This piece closes the front of a servo motor, carries its front bearing and bolts it to the machine. Measured from the mounting face, the machine takes a 130 mm square flange, a 110 h7 pilot 3 mm high and four M8 bolts on a 145 mm circle, tightened from behind. A 30 × 60 × 7 shaft seal starts 3.5 mm behind the face, and a 30 × 62 × 16 bearing, held by a 2 mm bevelled circlip, starts at 14. The stator begins at 51: a cross 128 mm over flats with 85 mm arms, a 72 mm bore, and coil ends with their insulators, reaching 14 mm forward between 74 and 107 mm diameter. Four M6 tie bolts at (±54, ±27) end 10.7 mm behind the face, and a 4 mm dowel lies 59.5 below the axis. The bearing passes on 920 N radial and 510 N thrust; torque peaks at 46 N m. Coolant, oil and 105 °C surround it; a bead of sealant on the outer rim closes its joint with the stator. We need 20,000 a year.

The bearing must sit true to the stator's bore, or the air gap is uneven. So the bearing seat and a 71.96 mm spigot face the same way and are turned in one chucking. The rest is an A380 die casting, whose walls, 3 mm thick at the rear rim, leave room for the coil ends.

The bearing's seat is 62.03 mm, which leaves a film for retaining compound. A 56 mm lip stops the ring in front, and the circlip's groove has a 15° flank that wedges it from behind. Four posts carry M6 threads 14.5 mm deep; the bolts engage 12.3 mm, about two diameters, which suits aluminium.

Corner reliefs clear the M8 heads and washers. The flange's corners are cored to 8 mm behind a rim, and a rib runs from the bearing hub toward each mounting bolt.

The model, in CadQuery:

```python
"""Front shield."""

import math
import cadquery as cq

FLANGE = 130
FLANGE_T = 12
FLANGE_CORNER_D, FLANGE_CORNER_R = 170, 4
FLANGE_CHAMFER, FLANGE_ROUND = 0.8, 1  # its front and rear edges
BOLT_CIRCLE = 145
BOLT_HOLE = 11  # for M8 bolts with washers
PILOT_D = 109.98  # 110 h7
PILOT_H = 3
RECESS_D = 101
RECESS_FLOOR = -3
HALF = 64  # the stack, from the axis to a flat
ARM = 42.5  # half the width of an arm of the cross
ARM_R = 4
RELIEF_R = 6
STACK_FRONT = -51
PROUD = 1  # a casting stands this much outside the stack at its parting
DRAFT = 1
WALL = 3
STOCK = 0.5
EAR_T, EAR_RIM = 8, 2.5  # the flange's corners are cored out behind a rim
GATE_STOCK = 0.8  # on the face that carries the gate
LEAD_IN = 0.5
FRONT_FLOOR, RECESS_WALL = -4, 5
SPIGOT_L, SPIGOT_ROOT = 2, 0.5  # its shoulder stands back from the teeth
CHAMBER_R = 45  # between spigot and wall, where a casting is hollow
TIE_AT = (54, 27)
TIE_HOLE = 6.6
TIE_POST_Z = -23
TIE_THREAD = 14.5
TIE_DRILL = 18
DOWEL_R = 59.5
DOWEL_PILOT, DOWEL_SEAT = 3.8, 3.98
DOWEL_REAM, DOWEL_DRILL = 9, 9.5
SEAL_OD = 60
SEAL_SEAT = -10.5
FRONT_OD = 62
FRONT_W = 16
FRONT_BEARING_Z = -14
FRONT_LIP_D = 56
FRONT_RING_SEAT_D = FRONT_OD + 0.03  # the gap takes the retaining compound
BORE_CLIP_T = 2
BORE_CLIP_BEVEL = 15
BORE_CLIP_GROOVE, BORE_CLIP_RELIEF = 66.4, 0.3  # the groove begins under the ring, and the clip stays off its floor
FRONT_SHOULDER = FRONT_BEARING_Z - FRONT_W
STATOR_BORE = 72
SPIGOT_D = STATOR_BORE - 0.04


def polar(radius, angle):
    return radius * math.cos(math.radians(angle)), radius * math.sin(math.radians(angle))


def four(x, y):
    return [(x, y), (-x, y), (-x, -y), (x, -y)]


def swung(corners, angle):
    """Corners (x, y, radius) turned about the axis."""
    c, s = polar(1, angle)
    return [(x * c - y * s, x * s + y * c, r) for x, y, r in corners]


def all_round(corners, count):
    return [corner for k in range(count) for corner in swung(corners, k * 360 / count)]


def mirrored(corners):
    """The upper half of an outline, closed by its mirror image in the x axis."""
    return [(x, -y, r) for x, y, r in reversed(corners)] + corners


def rounded(corners, z):
    """An outline at height z from square corners (x, y, radius)."""
    outline = cq.Workplane("XY", origin=(0, 0, z))
    points = [cq.Vector(x, y) for x, y, _ in corners]
    for k, (_, _, radius) in enumerate(corners):
        corner = points[k]
        back = (points[k - 1] - corner).normalized() * radius
        ahead = (points[(k + 1) % len(points)] - corner).normalized() * radius
        start, end = corner + back, corner + ahead
        middle = corner + (back + ahead) * (1 - math.sqrt(0.5))
        outline = outline.lineTo(start.x, start.y) if k else outline.moveTo(start.x, start.y)
        outline = outline.threePointArc(middle.toTuple(), end.toTuple())
    return outline.close()


def turned(profile):
    """A half section (radius, z), revolved about z."""
    return cq.Workplane("XZ").polyline(profile).close().revolve(360, (0, 0, 0), (0, 1, 0))


def lean(height, angle):
    return abs(height) * math.tan(math.radians(angle))


def cross(grow=0.0, relieve=0.0):
    """The body's section, grown or shrunk from that of the stack; its corner reliefs may be set further in."""
    half, arm, corner = HALF + grow, ARM + grow - relieve, max(ARM_R + grow, 3)
    return all_round([(half, arm, corner), (arm, arm, RELIEF_R - grow), (arm, half, corner)], 4)


def drafted(corners, z_from, z_to, angle):
    """A prism that narrows from one height toward the other."""
    return rounded(corners, z_from).extrude(z_to - z_from, taper=angle)


def block(x0, y0, x1, y1, radius):
    """Corners of a rounded rectangle."""
    return [(x0, y0, radius), (x1, y0, radius), (x1, y1, radius), (x0, y1, radius)]


def tie_posts():
    (x, y), reach = TIE_AT, 6.5
    post = mirrored([(HALF - 0.5, reach, 1.5), (x - reach, reach, reach - 0.2)])
    return [[(sx * a, b + sy * y, r) for a, b, r in post[::sx]] for sx, sy in four(1, 1)]


def dowel_post():
    return block(-4.8, -HALF + 0.5, 4.8, -DOWEL_R + 4.8, 3)


def spigot(face, way):
    """The turned end of a casting, from outside in: the face on the stack, and the spigot in its bore."""
    root, tip, radius = face - way * SPIGOT_ROOT, face + way * SPIGOT_L, SPIGOT_D / 2
    return [(FLANGE_CORNER_D / 2 - 5, face), (CHAMBER_R, face), (CHAMBER_R, root), (radius, root), (radius, tip - way * LEAD_IN), (radius - LEAD_IN, tip)]


def drilled(d, depth, thread, thread_depth):
    """A blind hole from z = 0 up, with its 140 degree point; a thread or reamed length is drawn at full size."""
    return turned([
        (0, 0), (thread / 2, 0), (thread / 2, thread_depth), (d / 2, thread_depth), (d / 2, depth), (0, depth + lean(d / 2, 20)),
    ])


FRONT_FACE_CUT = [  # mounting face, pilot and rim
    (FLANGE_CORNER_D / 2 + 1, 0), (PILOT_D / 2, 0), (PILOT_D / 2, PILOT_H - LEAD_IN), (PILOT_D / 2 - LEAD_IN, PILOT_H), (RECESS_D / 2, PILOT_H),
]
SEAL_CUT = [(SEAL_OD / 2 + 0.3, RECESS_FLOOR), (SEAL_OD / 2, RECESS_FLOOR - 0.8), (SEAL_OD / 2, SEAL_SEAT), (FRONT_LIP_D / 2, SEAL_SEAT)]
FRONT_SPIGOT_CUT = spigot(STACK_FRONT, -1)
FRONT_RELIEF_D, FRONT_RELIEF_Z = 65, -38
FRONT_BORE_CUT = [
    (FRONT_RELIEF_D / 2, STACK_FRONT - SPIGOT_L), (FRONT_RELIEF_D / 2, FRONT_RELIEF_Z - 2.5), (FRONT_RING_SEAT_D / 2, FRONT_RELIEF_Z),
    (FRONT_RING_SEAT_D / 2, FRONT_BEARING_Z), (FRONT_LIP_D / 2, FRONT_BEARING_Z), (FRONT_LIP_D / 2, SEAL_SEAT),
]
FRONT_CORE_Z = (SEAL_SEAT + FRONT_BEARING_Z) / 2  # where the two cores meet


def clip_bevel(radius):
    """How far the circlip's bevel, and the groove's flank that it wedges on, lie behind the bearing."""
    return BORE_CLIP_T - lean(radius - FRONT_RING_SEAT_D / 2, BORE_CLIP_BEVEL)


BORE_CLIP_CUT = [
    (FRONT_RING_SEAT_D / 2, FRONT_SHOULDER + BORE_CLIP_RELIEF), (BORE_CLIP_GROOVE / 2, FRONT_SHOULDER + BORE_CLIP_RELIEF),
    (BORE_CLIP_GROOVE / 2, FRONT_SHOULDER - clip_bevel(BORE_CLIP_GROOVE / 2)), (FRONT_RING_SEAT_D / 2, FRONT_SHOULDER - BORE_CLIP_T),
]


def flange_outline(inset=0.0):
    return (
        cq.Sketch()
        .rect(FLANGE - 2 * inset, FLANGE - 2 * inset)
        .circle(FLANGE_CORNER_D / 2 - inset, mode="i")
        .vertices()
        .fillet(FLANGE_CORNER_R - inset)
    )


def flange_chamfer():
    inside = cq.Workplane("XY").placeSketch(flange_outline()).extrude(FLANGE_CHAMFER, taper=45)
    return cq.Workplane("XY").circle(FLANGE_CORNER_D).extrude(FLANGE_CHAMFER).cut(inside).translate((0, 0, -FLANGE_CHAMFER))


def front_shield_casting():
    back, tip, crest = STACK_FRONT - STOCK, STACK_FRONT - SPIGOT_L - STOCK, PILOT_H + STOCK
    hub_r, seat_r, lip_r, seal_r = SPIGOT_D / 2 + STOCK, FRONT_OD / 2 - 0.3, FRONT_LIP_D / 2 - STOCK, SEAL_OD / 2 - 0.3
    casting = (
        cq.Workplane("XY")
        .placeSketch(flange_outline())
        .extrude(-(FLANGE_T + GATE_STOCK), taper=DRAFT)
        .translate((0, 0, GATE_STOCK))
        .faces("<Z")
        .edges()
        .fillet(FLANGE_ROUND)
    )
    ears = cq.Workplane("XY").placeSketch(flange_outline(EAR_RIM)).extrude(FLANGE_T - EAR_T, taper=5)
    casting = casting.cut(ears.translate((0, 0, -FLANGE_T)))
    casting = casting.union(drafted(cross(PROUD, PROUD), GATE_STOCK, back, DRAFT))  # the reliefs leave 17.8 round each bolt, for its washer
    casting = casting.union(turned([(0, 0), (PILOT_D / 2 + STOCK + 0.2, 0), (PILOT_D / 2 + STOCK, crest), (0, crest)]))
    room = drafted(cross(-WALL, PROUD), back, FRONT_FLOOR, 1.3)
    casting = casting.cut(room.faces(">Z").edges().fillet(1.5))
    under = RECESS_FLOOR - RECESS_WALL
    root_r = hub_r + lean(tip - under, 1.4)
    casting = casting.union(turned([
        (0, FRONT_FLOOR + 1), (PILOT_D / 2 + 1, FRONT_FLOOR + 1), (RECESS_D / 2, under), (root_r + 1.5, under), (root_r, under - 1.5), (hub_r, tip), (0, tip),
    ]))
    for post in tie_posts():  # they bear on the stator's end face, round its tie bolts
        casting = casting.union(drafted(post, FRONT_FLOOR + 1, back, DRAFT))
    casting = casting.union(drafted(dowel_post(), FRONT_FLOOR + 1, back, 1.4))
    for angle in range(45, 360, 90):  # a rib toward each mounting bolt
        rib = swung(block(hub_r - 2, -2.2, HALF - 2.5 - PROUD, 2.2, 1), angle)
        casting = casting.union(drafted(rib, FRONT_FLOOR + 1, FRONT_SHOULDER, 2))
    casting = casting.cut(turned([
        (0, crest), (RECESS_D / 2 + 0.1, crest), (RECESS_D / 2 - 0.9, RECESS_FLOOR + 1.5), (RECESS_D / 2 - 2.4, RECESS_FLOOR), (seal_r, RECESS_FLOOR),
        (seal_r - 0.4, SEAL_SEAT + STOCK), (lip_r, SEAL_SEAT + STOCK), (lip_r - 0.2, FRONT_CORE_Z), (lip_r, FRONT_BEARING_Z - STOCK),
        (seat_r - 0.6, FRONT_BEARING_Z - STOCK), (seat_r, FRONT_RELIEF_Z), (FRONT_RELIEF_D / 2 - 0.8, FRONT_RELIEF_Z - 2.5), (FRONT_RELIEF_D / 2 - 0.4, tip), (0, tip),
    ]))
    for x, y in four(*TIE_AT):
        casting = casting.cut(cq.Workplane(obj=cq.Solid.makeCone(
            TIE_HOLE / 2, TIE_HOLE / 2 + 0.5, TIE_POST_Z - back, cq.Vector(x, y, TIE_POST_Z), cq.Vector(0, 0, -1)
        )))
    return casting


far = FLANGE_CORNER_D / 2 + 1
tip = STACK_FRONT - SPIGOT_L
shield = (
    front_shield_casting()
    .cut(turned([*FRONT_FACE_CUT, (0, PILOT_H), (0, PILOT_H + 1), (far, PILOT_H + 1)]))
    .cut(turned([(0, RECESS_FLOOR), *SEAL_CUT, (0, SEAL_SEAT)]))
    .cut(turned([*FRONT_SPIGOT_CUT, *FRONT_BORE_CUT, (0, SEAL_SEAT), (0, tip - 1), (far, tip - 1)]))
    .cut(turned(BORE_CLIP_CUT))
    .cut(flange_chamfer())
    .copyWorkplane(cq.Workplane("XY"))
    .polarArray(BOLT_CIRCLE / 2, 45, 360, 4)
    .cskHole(BOLT_HOLE, BOLT_HOLE + 2 * LEAD_IN, 90, FLANGE_T)
)
for x, y in four(*TIE_AT):
    shield = shield.cut(drilled(5, TIE_DRILL, 6, TIE_THREAD).translate((x, y, TIE_POST_Z)))
shield = shield.cut(drilled(DOWEL_PILOT, DOWEL_DRILL, DOWEL_SEAT, DOWEL_REAM).translate((0, -DOWEL_R, STACK_FRONT)))

result = shield
```
